- Four of these hold a lidar's deck above a shelf; 400 a year.
- Datum: the shelf's upper face. The deck's underside lies 80 mm above it.
- Both plates have 3.4 mm holes on a pattern of 188 x 104 mm. The shelf is 2 mm thick and the deck 3 mm.
- The shelf's flat top ends 3 mm outboard of each hole's axis, where a bend begins.
- Loads on the set of four: 150 N down, or 65 N sideways acting 73 mm above the deck's underside. The lidar should sway less than 0.5 mm at the deck.
- The deck must come off from above without the posts turning loose.
- Outdoor air in dry weather, as well as indoors.

The bend leaves only 3 mm beside each hole, so the post must be slim. Hexagon brass, 5 mm across flats, measures 2.9 mm to its corners and just stays on the flat. The flats also let a spanner hold the post while a screw is turned.

It is sawn from bar a little over length and faced to 80 mm, and each end is drilled and tapped M3 for 8 mm. Free-cutting brass taps cleanly and needs no coating: outdoors it only tarnishes.

The side push decides the strength. Each post takes a quarter of 65 N and bends in an S between the plates: 16.25 N × 40 mm = 0.65 N·m. At the tapped end, the weakest section, that gives about 56 MPa, which brass bar carries with ease. The deck moves about 0.2 mm sideways.

CAD program (build123d, mm):

```python
"""Deck standoff."""

from build123d import *

UP = (0, 0, 1)
DOWN = (0, 0, -1)
PITCH = {3: 0.5, 4: 0.7, 5: 0.8, 6: 1}
STANDOFF_L, STANDOFF_AF, STANDOFF_THREAD = 80, 5, 8


def facing(at, way, turn=0):
    """The place at a point, with its z axis along way."""
    return Plane(at, z_dir=way).location * Rot(0, 0, turn)


with BuildPart() as standoff:
    with BuildSketch():
        RegularPolygon(STANDOFF_AF / 2, 6, major_radius=False)
    extrude(amount=STANDOFF_L)
    with Locations(facing((0, 0, STANDOFF_L), UP), facing((0, 0, 0), DOWN)):
        Hole(3 / 2, STANDOFF_THREAD)
        Hole((3 - PITCH[3]) / 2, STANDOFF_THREAD + 2)

result = standoff.part
```
